A small sensor coil needs something to be wound on: 70 turns of enamelled wire, 0.1 mm bare. The wound piece then drops into a ferrite core and is glued and potted there.

Measured from the floor of the core's cavity, the room is 2.8 mm deep and 5.8 mm across, round a 3 mm post in the middle. Fired ferrite varies by about 1%, so don't count on a tight fit. The core has two slots on opposite sides, 1.8 mm wide and starting 2.3 mm from the axis. Both ends of the wire leave through them toward the back, and resin comes in the same way. Copper should fill no more than 0.7 of the winding room. There is no load beyond the pull of winding, and service is −25 to 70 °C. Quantity is 200,000 a year.

Winding room is scarce, so the walls are as thin as I want to mould: 0.45 mm, in PA6, which flows well and is tough enough for winding.

The bore is 3.2 mm and the flanges are 5.6 mm across, so there is 0.1 mm of play a side at post and cavity. At 2.6 mm long, the spool stays 0.2 mm below the core's front. Between the 4.1 mm hub and a 5.4 mm winding there is 0.65 × 1.7 = 1.1 mm². The copper takes 70 × 0.00785 = 0.55 mm², half of it.

Both flanges have two slots that match the core's, for leads and resin. The mould parts along the spool's axis, with a side core for the bore. The slots open in the direction of its pull, so they need no further slides.

The model, in FreeCAD:

```python
"""Spool.

z = 0 is the sensor's sensing face, a cap wall of 0.8 mm in front of the core, and z runs toward the back.
The floor of the core's cavity is at z = 3.6, where the spool's back flange rests.
"""

import FreeCAD as App
import Part
from FreeCAD import Vector

CAP_WALL = 0.8
CORE_D = 7.35
CORE_PLAY = 0.2
CAVITY_DEPTH = 2.8
POST_D = 3
LEAD_SLOT_W, LEAD_SLOT_R, LEAD_SLOT_CORNER = 1.8, 2.3, 0.3
SPOOL_D, SPOOL_L, SPOOL_WALL = 5.6, 2.6, 0.45
SPOOL_START = CAP_WALL + CAVITY_DEPTH - SPOOL_L
HUB_D = POST_D + CORE_PLAY + 2 * SPOOL_WALL


def lead_slots():
    """Two slots across the rims of core and spool, for the coil's leads and the resin."""
    slot = Part.makeBox(LEAD_SLOT_W, CORE_D, 2 * SPOOL_L, Vector(-LEAD_SLOT_W / 2, LEAD_SLOT_R, 0))
    upright = [e for e in slot.Edges if e.BoundBox.ZLength > SPOOL_L]
    slot = slot.makeFillet(LEAD_SLOT_CORNER, upright)
    return [slot, slot.rotated(Vector(0, 0, 0), Vector(0, 0, 1), 180)]


front = Vector(0, 0, SPOOL_START)
hub = Part.makeCylinder(HUB_D / 2, SPOOL_L, front)
rims = [
    Part.makeCylinder(SPOOL_D / 2, SPOOL_WALL, front + Vector(0, 0, z)).cut(lead_slots())
    for z in (0, SPOOL_L - SPOOL_WALL)
]
spool = hub.multiFuse(rims).removeSplitter()
spool = spool.cut(Part.makeCylinder((POST_D + CORE_PLAY) / 2, 2 * SPOOL_L))

result = spool.removeSplitter()
Part.show(result)
```
